Please design the pinion for the motor of a small servo. The motor's shaft is 1.5 mm across, knurled, and runs at 21,500 rpm; it stalls at 8.5 mN m and reverses often.

From the motor's front face, its nose ends at 1.2 mm and the shaft at 4.0 mm. The pinion works inside a bore of 3.9 mm with a ceiling at 4.3 mm, and must pass up that bore when the motor is fitted. The bore is open on one side, where the wheel comes in: 52 teeth, module 0.3, 20 degrees, shift −0.28, 16.0 mm over the tips, between 2.7 and 3.7 mm, with its axis 9.2 mm from the motor's. The ratio is to be 52 to 9.

Grease on the teeth, and dry rooms. The yearly number is 50,000.

Nine teeth of module 0.3 follow from the ratio and the wheel. A shift of +0.45 keeps undercut slight and thickens the roots, which matters because the shaft passes through them: between the 2.22 mm root circle and the bore there is just under 0.4 mm.

The tips are 3.5 mm across, so the pinion passes up the 3.9 mm bore with 0.2 mm all round.

The tooth force is only 8.5 / 1.35 = 6.3 N, so brass C360 is strong enough. It is turned from bar and hobbed, with no heat treatment. It also gives way to the shaft's knurl: the bore is 1.45 mm, pressed on 1.5.

The pinion is 2.6 mm long, although the wheel is only 1 mm wide. The extra length is for grip on the shaft, and it covers the wheel's face with 0.3 mm to spare at the shaft's end.

CAD program (build123d, mm):

```python
"""Motor pinion. z = 0 is its end toward the motor, 1.4 mm from the motor's front face; z points to the shaft's end."""

import math
from collections import namedtuple
from build123d import *

LEAD_IN = 0.3
Gear = namedtuple("Gear", "module teeth shift tip angle", defaults=[20])
MOTOR_PINION = Gear(0.3, 9, 0.45, 3.5)
BACKLASH = 0.02  # off each gear's teeth
PRESS = 0.03  # on the diameter of a stub pressed into a wheel; not used here
EDGE, BORE_LEAD = 0.1, 0.2
MOTOR_PINION_Z = (24.2, 26.8)  # from the servo's rear face; the motor's front face lies at 22.8
MOTOR_PINION_BORE = 1.45


def span(faces):
    return faces[1] - faces[0]


def polar(r, angle):
    return (r * math.cos(angle), r * math.sin(angle))


def half_tooth(gear, r):
    """Half the angle that an involute tooth takes up at radius r."""
    pressure, pitch_d = math.radians(gear.angle), gear.module * gear.teeth
    thickness = gear.module * (math.pi / 2 + 2 * gear.shift * math.tan(pressure)) - BACKLASH
    roll = math.acos(min(1.0, pitch_d / 2 * math.cos(pressure) / r))
    return thickness / pitch_d + math.tan(pressure) - pressure - math.tan(roll) + roll


def root_d(gear):
    return gear.module * (gear.teeth - 2.5 + 2 * gear.shift)


def gear_sketch(gear):
    """The gear's outline, with a tooth on +x and rounded roots."""
    root, tip, pitch = root_d(gear) / 2, gear.tip / 2, 2 * math.pi / gear.teeth
    clear = root + 0.2 * gear.module
    foot = max(clear, gear.module * gear.teeth / 2 * math.cos(math.radians(gear.angle)))
    flank = [(r, half_tooth(gear, r)) for r in (foot, (foot + tip) / 2, tip)]
    wide = flank[0][1]
    with BuildSketch(mode=Mode.PRIVATE) as outline:
        with BuildLine():
            for a in (k * pitch for k in range(gear.teeth)):
                for side in (-1, 1):
                    ThreePointArc(*[polar(r, a + side * half) for r, half in flank])
                    if foot > clear:
                        Line(polar(clear, a + side * wide), polar(foot, a + side * wide))
                ThreePointArc(*[polar(tip, a + side * flank[-1][1]) for side in (-1, 0, 1)])
                ThreePointArc(polar(clear, a + wide), polar(root, a + pitch / 2), polar(clear, a + pitch - wide))
        make_face()
    return outline.sketch


def turned(profile):
    """The half section of a round piece, from its (diameter, z) corners."""
    with BuildSketch(Plane.XZ, mode=Mode.PRIVATE) as section:
        Polygon(*[(d / 2, z) for d, z in profile], align=None)
    return section.sketch


def pinion_profile(gear, length, socket=None, stub=0.0):
    """A pinion's blank as (diameter, z). Only with a socket does it start with a stub to press into a wheel; this pinion has none."""
    if socket:
        d = socket[1] + PRESS
        start = [(d - 2 * BORE_LEAD, 0), (d, LEAD_IN), (d, stub), (gear.tip, stub)]
    else:
        start = [(gear.tip - 2 * EDGE, 0), (gear.tip, EDGE)]
    return [*start, (gear.tip, length - EDGE), (gear.tip - 2 * EDGE, length)]


MOTOR_PINION_BLANK = pinion_profile(MOTOR_PINION, span(MOTOR_PINION_Z))
gear = MOTOR_PINION
blank = MOTOR_PINION_BLANK
bore = MOTOR_PINION_BORE
lead = 0.0

start, end = blank[0][1], blank[-1][1]
mouth = [(bore + 2 * lead, end), (bore, end - lead)] if lead else [(bore, end)]
with BuildPart() as part:
    revolve(turned([(bore, start), *blank, *mouth]), Axis.Z)
    extrude(gear_sketch(gear), end, both=True, mode=Mode.INTERSECT)

result = part.part
```
